Top half of a tabletop air-pump housing, 20,000 a year. It carries the control face, and no wire may be fixed to it.

Datum: centre of the housing's underside, z up, front at -y. The lower half ends at z = 26, 135 x 115 mm with 30 mm corners, and has a lip 1.6 mm high and 0.9 mm thick. Screws of 2.9 mm come up at x = ±52, y = ±39. An air socket (10.5 mm, front centre) and a USB socket (8.9 x 3.2 mm, right side) lie in the split, with their mouths flush with the sides. The air socket has ears, 16 mm across, 6 mm high and 2 mm thick, that start 5 mm behind its mouth; the USB socket has a plate, 15 x 6 x 1.6 mm, that starts 4 mm behind its mouth. The lip has a gap at each, 16 mm wide at the air socket and 15 mm at the USB socket. A valve at (20, -45.5), top at z = 32, must be held down.

The board's top is at z = 42.2. The face sheet, 121 x 101 x 1 mm, has its underside at z = 53, and an opal film, 51 x 17 x 0.5 mm, lies below it at (0, -4). The display needs 52 x 21 mm at (0, 17). Five 7 mm touch springs stand 15 mm apart at y = -26. Three lamps stand 10 mm apart at y = 1, and nine lie on an arc of 70 mm radius, 4.5 degrees apart, lowest at (0, -9). Each lamp must read singly.

PC-ABS, injection-moulded, is tough enough for a housing that may fall off a table. The walls are 1.8 mm and thicken to 2.2 mm at the rim, where a step, open to the inside, takes the lower half's lip with 0.15 mm of play. The sides lean by 4 degrees.

The top has a recess 1 mm deep, so the face lies flush and its edge can't be picked up, and a second step of 0.5 mm for the film. Keys get 9 mm holes round the 7 mm springs.

The lamps on the arc are 5.5 mm apart. Each gets a well of 4.2 mm, which leaves 1.3 mm of wall between neighbours. The wells end 0.3 mm above the board, so hardly any light leaks across and the lid never presses on the board.

A small cross of ribs reaches down to the valve and holds it in place without a screw. Four bosses with 2.4 mm pilot holes take the screws from below, so the outside stays plain. Notches in the rim, with ribs behind them, trap the two sockets. No wire or board is fixed to the lid, so it lifts straight off.

The model, in FreeCAD:

```python
"""Upper shell. No wire goes to it, and it lifts off the board; a cross of ribs holds the vent valve in its cradle."""

import math
import FreeCAD as App
import Part
from FreeCAD import Vector

DRAFT = 1
UNIT_L, UNIT_W, UNIT_H, UNIT_R, UNIT_EDGE, UNIT_DRAFT, ROOM_DRAFT = 135, 115, 54, 30, 4, 4, 3
WALL = 1.8
RIM = 2.2
SPLIT = 26
LIP_H = 1.6
LIP_T = 0.9
LIP_PLAY = 0.15
RIB = 1.3
ROOT_R = 0.6
CROSSING_R = 0.8
FACE_L, FACE_W, FACE_R, FACE_T = 121, 101, 23, 1
LID = UNIT_H - FACE_T - WALL
SHELL_SCREWS = [(x, y) for x in (-52, 52) for y in (-39, 39)]
BOSS_D = 6
BOSS_CORE = 3.4
PILOT = 2.4
PILOT_DEEP = 9
SOLENOID_X = (3.5, 23.5)
SOLENOID_PORT = 3.5
VENT_VALVE, VENT_VALVE_Y = (10, 15, 12), -45.5
SOCKET_D = 10.5
EARS, EARS_AT, EAR_BACKING = (2, 16, 6), 5, 3  # long, across, high; their place; the rib behind them
USB, USB_PLATE, USB_PLATE_AT = (8.9, 3.2, 7.4), (15, 6, 1.6), 4  # USB Type-C receptacle
BOARD = (116, 68, 1.6)
BOARD_Z = 40.6
DISPLAY_AT, WINDOW = (0, 17), (52, 21)
KEYS = [(15 * k, -26) for k in range(-2, 3)]
KEY_HOLE = 9
LEVEL_R, LEVEL_STEP, LEVEL_LOW = 70, 4.5, -9
LAMP_HOLE, WELL_WALL, WELL_GAP = 4.2, 1.1, 0.3  # each lamp has a white well of its own, which ends so far above the board
DIFFUSER, DIFFUSER_AT, DIFFUSER_R = (51, 17, 0.5), (0, -4), 2
LEVEL_LAMPS = [(LEVEL_R * math.sin(a), LEVEL_LOW + LEVEL_R * (1 - math.cos(a))) for a in (math.radians(LEVEL_STEP * k) for k in range(-4, 5))]
MODE_LAMPS = [(10 * k, 1) for k in (-1, 0, 1)]

SOCKET = App.Placement(Vector(0, -UNIT_W / 2, SPLIT), App.Rotation(Vector(0, 0, 1), 90))  # the air socket's mouth; x points into the unit


def outline(x, y, size, radius, z):
    """A rectangle about (x, y) at height z, with round corners if it has a radius."""
    a, b = size[0] / 2, size[1] / 2
    if not radius:
        return Part.makePolygon([Vector(x + i * a, y + j * b, z) for i, j in ((-1, -1), (1, -1), (1, 1), (-1, 1), (-1, -1))])
    arcs = []
    for i, j, start in ((1, 1, 0), (-1, 1, 90), (-1, -1, 180), (1, -1, 270)):
        centre = Vector(x + i * (a - radius), y + j * (b - radius), z)
        arcs.append(Part.makeCircle(radius, centre, Vector(0, 0, 1), start, start + 90))
    edges = []
    for k in range(4):
        edges.append(Part.LineSegment(arcs[k - 1].Vertexes[-1].Point, arcs[k].Vertexes[0].Point).toShape())
        edges.append(arcs[k])
    return Part.Wire(edges)


def block(x, y, size, radius, z0, z1, angle=0):
    """A block from height z0 to z1, which gets smaller toward z1 if it has a draft angle."""
    base = outline(x, y, size, radius, z0)
    if not angle:
        return Part.Face(base).extrude(Vector(0, 0, z1 - z0))
    inset = abs(z1 - z0) * math.tan(math.radians(angle))
    end = outline(x, y, (size[0] - 2 * inset, size[1] - 2 * inset), radius - inset if radius else 0, z1)
    return Part.makeLoft([base, end], True, True)


def unit_block(shrink, z, angle):
    return block(0, 0, (UNIT_L - 2 * shrink, UNIT_W - 2 * shrink), UNIT_R - shrink, SPLIT, z, angle)


def bowl(z, wall=0.0):
    """One half of the housing from the split to height z, or with wall its room; the sides thicken toward the rim."""
    half = unit_block(RIM * wall / WALL, z, ROOM_DRAFT if wall else UNIT_DRAFT)
    return half.makeFillet(UNIT_EDGE - wall, [e for e in half.Edges if e.CenterOfMass.z > z - 0.01])


def rib(x, y, size, z0, z1):
    """A drafted rib that grows from height z0 to z1."""
    return block(x, y, size, 0, z0, z1, 0.5)


def post(x, y, d, z0, z1):
    length = abs(z1 - z0)
    return Part.makeCone(d / 2, d / 2 - length * math.tan(math.radians(0.6)), length, Vector(x, y, z0), Vector(0, 0, z1 - z0))


def socket_ribs(z0):
    """A pair of ribs stands off the wall beside each socket; notches in them take its ears."""
    usb_mouth = App.Placement(Vector(UNIT_L / 2, 0, SPLIT), App.Rotation(Vector(0, 0, 1), 180))
    mouths = ((SOCKET, EARS, EARS_AT), (usb_mouth, (USB_PLATE[2], *USB_PLATE[:2]), USB_PLATE_AT))
    room = bowl(z0, 1)
    ribs = []
    for mouth, (thick, across, high), at in mouths:
        length = at + thick + EAR_BACKING
        notch = block(at + thick / 2, 0, (thick + 0.3, across + 1), 0, 0, high / 2 + 0.1, DRAFT)
        for side in (-1, 1):
            one = rib(length / 2, side * (across / 2 - RIB), (length, RIB + 0.4), z0 - SPLIT, 0).cut(notch)
            ribs.append(one.transformed(mouth.toMatrix()).common(room))
    return ribs


def socket_notches():
    """The air socket and the charging socket lie in the split."""
    air = Part.makeCylinder((SOCKET_D + 0.3) / 2, 10, Vector(0, -UNIT_W / 2 - 1, SPLIT), Vector(0, 1, 0))
    x, r = UNIT_L / 2 + 1, (USB[1] + 0.2) / 2
    a = (USB[0] + 0.2) / 2 - r
    slot = Part.Wire([
        Part.LineSegment(Vector(x, -a, SPLIT - r), Vector(x, a, SPLIT - r)).toShape(),
        Part.Arc(Vector(x, a, SPLIT - r), Vector(x, a + r, SPLIT), Vector(x, a, SPLIT + r)).toShape(),
        Part.LineSegment(Vector(x, a, SPLIT + r), Vector(x, -a, SPLIT + r)).toShape(),
        Part.Arc(Vector(x, -a, SPLIT + r), Vector(x, -a - r, SPLIT), Vector(x, -a, SPLIT - r)).toShape(),
    ])
    return [air, Part.Face(slot).extrude(Vector(-9, 0, 0))]


CROSS_X = SOLENOID_X[1] - SOLENOID_PORT


def crossings(ribs):
    """The upright corners that the last ribs make with those that they cross."""
    return [
        e for e in ribs.Edges
        if e.BoundBox.ZLength > 1 and abs(e.CenterOfMass.x - CROSS_X) < RIB and abs(e.CenterOfMass.y - VENT_VALVE_Y - 3) < RIB
    ]


def roots(shell, room, inside):
    """Where the last ribs and bosses stand on the floor, the lid and the sides."""
    found = []
    for edge in shell.Edges:
        middle = edge.valueAt((edge.FirstParameter + edge.LastParameter) / 2)
        if middle.z - SPLIT > LIP_H + 2 * LIP_PLAY:
            point = Part.Vertex(middle)
            if point.distToShape(room.Shells[0])[0] < 0.01 and point.distToShape(inside)[0] < 0.01:
                found.append(edge)
    return found


WELL_Z = BOARD_Z + BOARD[2] + WELL_GAP


def arc_slot(width, z):
    """The outline of the band around the level lamps."""
    h, a = width / 2, math.radians(4 * LEVEL_STEP)

    def at(r, angle):
        return Vector(r * math.sin(angle), LEVEL_LOW + LEVEL_R - r * math.cos(angle), z)

    right = at(LEVEL_R, a) + Vector(h * math.cos(a), h * math.sin(a), 0)
    left = Vector(-right.x, right.y, z)
    low, high = LEVEL_R + h, LEVEL_R - h
    return Part.Wire([
        Part.Arc(at(low, -a), at(low, 0), at(low, a)).toShape(),
        Part.Arc(at(low, a), right, at(high, a)).toShape(),
        Part.Arc(at(high, a), at(high, 0), at(high, -a)).toShape(),
        Part.Arc(at(high, -a), left, at(low, -a)).toShape(),
    ])


def light_wells():
    """A band under the lid for the level lamps, and a post for each mode lamp."""
    width = LAMP_HOLE + 2 * WELL_WALL
    inset = (LID + 0.2 - WELL_Z) * math.tan(math.radians(0.6))
    band = Part.makeLoft([arc_slot(width, LID + 0.2), arc_slot(width - 2 * inset, WELL_Z)], True, True)
    return [band] + [post(x, y, width, LID + 0.2, WELL_Z) for x, y in MODE_LAMPS]


def upper_holes():
    """What the outer half of the mould forms: the recesses for the face and the diffuser, and the openings under them."""
    face = block(0, 0, (FACE_L + 0.4, FACE_W + 0.4), FACE_R + 0.2, UNIT_H + 1, UNIT_H - FACE_T)
    holes = [
        block(*DIFFUSER_AT, (DIFFUSER[0] + 0.4, DIFFUSER[1] + 0.4), DIFFUSER_R + 0.2, UNIT_H, UNIT_H - FACE_T - DIFFUSER[2]),
        block(*DISPLAY_AT, WINDOW, 1.5, UNIT_H, LID),
    ]
    holes += [Part.makeCylinder(KEY_HOLE / 2, UNIT_H - LID, Vector(x, y, LID)) for x, y in KEYS]
    holes += [post(x, y, LAMP_HOLE, UNIT_H - FACE_T, WELL_Z) for x, y in LEVEL_LAMPS + MODE_LAMPS]
    holes += [post(x, y, BOSS_CORE, UNIT_H, SPLIT + PILOT_DEEP + WALL) for x, y in SHELL_SCREWS]
    return face.multiFuse(holes)


cross = [rib(CROSS_X, VENT_VALVE_Y + 3, size, LID + 0.2, SPLIT + VENT_VALVE[2] / 2) for size in ((8, RIB + 0.3), (RIB + 0.3, 6))]
cross = cross[0].fuse(cross[1]).removeSplitter()
cross = cross.makeFillet(CROSSING_R, crossings(cross))
bosses = [post(x, y, BOSS_D + 0.2, LID + 0.2, SPLIT) for x, y in SHELL_SCREWS]
inside = Part.makeCompound([s for part in [cross] + socket_ribs(LID + 0.2) + light_wells() + bosses for s in part.Solids])

room = bowl(LID, WALL)
lip = unit_block(RIM - LIP_T - LIP_PLAY, SPLIT + LIP_H + LIP_PLAY, UNIT_DRAFT)
shell = bowl(UNIT_H).cut(room).cut(lip).removeSplitter()
shell = shell.multiFuse(inside.Solids).removeSplitter()
shell = shell.makeFillet(ROOT_R, roots(shell, room, inside))
shell = shell.cut([post(x, y, PILOT, SPLIT, SPLIT + PILOT_DEEP) for x, y in SHELL_SCREWS])
shell = shell.cut(socket_notches()).cut(upper_holes())

result = shell.removeSplitter()
Part.show(result)
```
